This gear turns a robot's camera mast and closes its bearing from below. Datum: yaw axis, and the underside of the 60 mm bore bearing ring. Inside the ring the turret ends 2.2 mm up, with three M4 threads at 20 mm radius (70°, 160°, 250°) and a 4 mm dowel at (-22, -10). Two 20-tooth, module 1 gears mesh at (60, 0), 7.5 mm wide, and (0, -60), 10 mm wide, between 5 and 15 mm down. A worm shaft at (25, 0) needs a bearing 8 x 22 x 7 that takes 1,260 N of thrust. A servo hangs on M3 posts at (11.9, -32.7), (3.2, -27.7), (36.7, 10.2) and (28, 15.2). Cables with a plug of 10 x 12 mm section pass along the axis. Yaw torque peaks at 9 N m; two are made a year.

Centre distances of 60 mm with 20-tooth mates call for 100 teeth at module 1. The tooth force is 9 / 0.05 = 180 N, about 54 MPa at the root over the narrower mate's 7.5 mm, so 7075 aluminium serves and keeps the mast light.

The blank is turned and hobbed. Above the teeth a 64 mm shoulder bears on the bearing's ring, and a 2 mm pilot enters it. A gap of 0.2 mm to the turret makes sure that the three screws clamp the ring.

The worm's bearing has a press seat from below, with 8.5 mm of way for the shaft above it. A slip-fit dowel hole lines this seat up with the turret. The centre bore is 16 mm, for the plug. Nine 11 mm holes lighten the web where no post stands, and the posts' threads are 7 mm deep.

CAD program (FreeCAD, mm):

```python
"""Yaw gear. The underside of the bearing's ring, the brief's datum, is at z = -12."""

import math
import FreeCAD as App
import Part
from FreeCAD import Vector

SHEET = 2
PITCH = {2: 0.4, 2.5: 0.45, 3: 0.5, 4: 0.7, 5: 0.8, 6: 1.0, 8: 1.25}  # ISO metric coarse
CORE = {2: 1.6, 2.5: 2.05, 3: 2.5, 4: 3.3, 5: 4.2, 6: 5.0, 8: 6.8}  # tap drills
CLEAR = {2: 2.4, 2.5: 2.9, 3: 3.4, 4: 4.5, 5: 5.5, 6: 6.6, 8: 9.0}  # clearance drills
LEAD_IN = 0.5
SLIDE = 0.02
N7 = 0.02
PRESSURE_ANGLE = 20
SHOULDER_GEARS = (1.25, 12, 28)  # axial module, the worm's diameter in modules, the wheel's teeth
SHOULDER_WORM_X = SHOULDER_GEARS[0] * (SHOULDER_GEARS[1] + SHOULDER_GEARS[2]) / 2
YAW_BEARING = (60, 78, 10)
YAW_SHOULDER = 64
YAW_SEAT_Z, YAW_PILOT = -SHEET - YAW_BEARING[2], 2
YAW_MODULE, YAW_TEETH, YAW_GEAR_Z, YAW_GEAR_T = 1, (100, 20), -27, 10
GEAR_SCREWS = [(20 * math.cos(math.radians(a)), 20 * math.sin(math.radians(a))) for a in (70, 160, 250)]
GEAR_DOWEL = (-22, -10)
GEAR_HOLES, GEAR_HOLE_D = [(40 * math.cos(math.radians(a)), 40 * math.sin(math.radians(a))) for a in range(60, 260, 24)], 11
CABLE_BORE = 16
FOOT_BEARING = (8, 22, 7)
WORM_WAY = 8.5
FOOT_RELIEF = 16
BEARING_RELIEF = 1
SERVO_CASE = (40.4, 20, 36.7)
SERVO_AXIS = 10.1
SERVO_HOLES = [(SERVO_AXIS - SERVO_CASE[0] / 2 + x, y) for x in (-24.75, 24.75) for y in (-5, 5)]
SHOULDER_SERVO_TURN = 60
POST_TAP = 7
SECTOR_PIN = 4
DOWEL_SLIP = SECTOR_PIN + 0.02


def servo_holes(x, turn):
    rotation = App.Rotation(Vector(0, 0, 1), turn)
    return [tuple(Vector(x, 0, 0) + rotation.multVec(Vector(px, py, 0)))[:2] for px, py in SERVO_HOLES]


SHOULDER_POSTS = servo_holes(SHOULDER_WORM_X, SHOULDER_SERVO_TURN)
UP = Vector(0, 0, 1)


def bore(x, y, d, depth):
    """A hole that goes up from the gear's underside."""
    return Part.makeCylinder(d / 2, depth, Vector(x, y, YAW_GEAR_Z), UP)


def core_depth(m, depth):
    return depth + 2 * PITCH[m]


def tapped(x, y, m, depth):
    """A blind thread with its core hole."""
    return [bore(x, y, m, depth), bore(x, y, CORE[m], core_depth(m, depth))]


def lead_in(x, y, d, size=LEAD_IN):
    return Part.makeCone(d / 2 + size, d / 2, size, Vector(x, y, YAW_GEAR_Z), UP)


def corners(section):
    """The outline of a turned piece from its (diameter, z) or (diameter, z, chamfer) corners."""
    points, outline = [Vector(p[0] / 2, 0, p[1]) for p in section], []
    for k, (p, given) in enumerate(zip(points, section)):
        if len(given) > 2:
            for q in (points[k - 1], points[(k + 1) % len(points)]):
                outline.append(p + (q - p).normalize() * given[2])
        else:
            outline.append(p)
    return outline


def half_section(section):
    outline = corners(section)
    return Part.Face(Part.makePolygon(outline + [outline[0]]))


def at_angle(r, angle):
    return Vector(r * math.cos(angle), r * math.sin(angle), YAW_GEAR_Z)


def tip_diameter(module, teeth):
    return module * (teeth + 2)


def half_tooth(r, module, teeth, backlash):
    """Half the angle that an involute tooth takes at a radius."""
    pitch, angle = module * teeth / 2, math.radians(PRESSURE_ANGLE)
    thick, roll = module * math.pi / 2 - backlash, math.acos(min(pitch * math.cos(angle) / r, 1))
    return thick / 2 / pitch + math.tan(angle) - angle - math.tan(roll) + roll


def involute(module, teeth, backlash=0.0):
    """The outline of a gear, with a tooth on +x."""
    tip = tip_diameter(module, teeth) / 2
    root = tip - 2.25 * module
    middle = (root + tip) / 2
    half_root, half_middle, half_tip = (half_tooth(r, module, teeth, backlash) for r in (root, middle, tip))
    step = math.tau / teeth
    edges = []
    for k in range(teeth):
        mid = step * k
        for points in (
            (at_angle(root, mid - half_root), at_angle(middle, mid - half_middle), at_angle(tip, mid - half_tip)),
            (at_angle(tip, mid - half_tip), at_angle(tip, mid), at_angle(tip, mid + half_tip)),
            (at_angle(tip, mid + half_tip), at_angle(middle, mid + half_middle), at_angle(root, mid + half_root)),
            (at_angle(root, mid + half_root), at_angle(root, mid + step / 2), at_angle(root, mid + step - half_root)),
        ):
            edges.append(Part.Arc(*points).toShape())
    return Part.Face(Part.Wire(edges))


YAW_GEAR_TOP, YAW_BACKLASH = YAW_SEAT_Z + YAW_PILOT, 0.08
YAW_GEAR_BOSS = [(YAW_SHOULDER, YAW_GEAR_Z), (YAW_SHOULDER, YAW_SEAT_Z), (YAW_BEARING[0] - SLIDE, YAW_SEAT_Z), (YAW_BEARING[0] - SLIDE, YAW_GEAR_TOP, LEAD_IN),
                 (CABLE_BORE, YAW_GEAR_TOP, 1), (CABLE_BORE, YAW_GEAR_Z, 1)]


def make_yaw_gear():
    gear = involute(YAW_MODULE, YAW_TEETH[0], YAW_BACKLASH).extrude(Vector(0, 0, YAW_GEAR_T))
    gear = gear.cut([bore(0, 0, YAW_BEARING[0], YAW_GEAR_T)] + [bore(x, y, GEAR_HOLE_D, YAW_GEAR_T) for x, y in GEAR_HOLES])
    boss = half_section(YAW_GEAR_BOSS).revolve(Vector(0, 0, 0), Vector(0, 0, 1), 360)
    gear = gear.fuse(boss).removeSplitter()

    through = YAW_GEAR_TOP - YAW_GEAR_Z
    cuts = [
        bore(SHOULDER_WORM_X, 0, FOOT_BEARING[1] - N7, FOOT_BEARING[2]),
        bore(SHOULDER_WORM_X, 0, FOOT_RELIEF, FOOT_BEARING[2] + BEARING_RELIEF),
        bore(SHOULDER_WORM_X, 0, WORM_WAY, through),
        lead_in(SHOULDER_WORM_X, 0, FOOT_BEARING[1]),
    ]
    cuts += [bore(x, y, CLEAR[4], through) for x, y in GEAR_SCREWS]
    cuts.append(bore(*GEAR_DOWEL, DOWEL_SLIP, through))
    for x, y in SHOULDER_POSTS:
        cuts += tapped(x, y, 3, POST_TAP)
    for tool in cuts:
        gear = gear.cut(tool)
    return gear


result = make_yaw_gear()
Part.show(result)
```
